One pin joins both lift cylinders to the boom of a glazing robot.

- It sits in a cross boss under the boom: bore 30 mm, 137.6 mm long, centred on the machine. The mouths have 1 mm chamfers. A set screw from below holds the pin still.
- A cylinder rod's eye hangs on each side: bore 30 mm, 30 mm wide, centred 86.5 mm from the middle.
- The eyes turn on the pin through the boom's 90° of travel.
- Each eye pushes with about 26 kN at the rated load, and 56 kN when the cylinders stall.
- Caps 4 mm thick, each with an M10 screw, must keep the eyes on and leave them free to turn.
- Rain and dust; our own mechanics must be able to draw the pin out. 120 a year.

The eyes hang outside the boss, so the pin works as two short cantilevers. From an eye's middle to where the bore really supports the pin is 86.5 - 67.8 = 18.7 mm. At a stall, 56 kN × 18.7 mm makes 1,050 Nm. On a section modulus of 2,640 mm³ that is about 400 MPa, too much for plain structural steel.

I therefore take 42CrMo4, turned, hardened and ground. The hard surface also suits the eyes, which turn directly on it, but only with grease: at the rated load they press on it with 26 kN / (30 mm × 30 mm) = 29 MPa, and dry steel would rust and score. The caps' screws take up the pin's ends, so the grease comes in through the eyes: I ask the lift cylinders' designer for an M6 grease nipple in each eye's top, opposite the rod and so away from the loaded side, with its hole drilled through the 11 mm wall into the bore. The pin itself stays plain. Zinc plating keeps rust from locking the pin in its boss; under the eyes it wears off, and the grease takes over. Plating can also leave hydrogen in hardened steel, which then cracks under load, so the pin is baked at about 200 °C straight after the bath.

The diameter is 29.95 mm, which slides by hand. The length of 205 mm ends 1 mm outside each eye, so the caps clamp against the pin and the eyes stay free. Both ends are tapped M10, and a 1 mm chamfer leads the pin in.

The model, in OpenSCAD:

```openscad
// Lift head pin.

$fn = 96;

RUN = 0.05;
LEAD = 1;
PIN_D = 30;
LIFT_Y = 86.5;
PITCH = 1.5;
THREAD_DEPTH = 22;
eps = 0.01;

d = PIN_D - RUN;
length = 2 * (LIFT_Y + 16);
m = 10;

r = d / 2;
h = length / 2;

// A blind tapped hole, going down from its mouth at z = 0.
module tapped() {
    core = (m - PITCH) / 2;
    floor_z = THREAD_DEPTH + 4 * PITCH;
    rotate_extrude()
        polygon([
            [0, eps],
            [m / 2 + 0.8, eps],
            [m / 2 + 0.8, 0],
            [m / 2, -0.8],
            [m / 2, -THREAD_DEPTH],
            [core, -THREAD_DEPTH],
            [core, -floor_z],
            [0, -floor_z - core * 0.6]
        ]);
}

difference() {
    rotate_extrude()
        polygon([
            [0, -h],
            [r - LEAD, -h],
            [r, LEAD - h],
            [r, h - LEAD],
            [r - LEAD, h],
            [0, h]
        ]);

    for (end = [0, 1])
        mirror([0, 0, end])
            translate([0, 0, h])
                tapped();
}
```
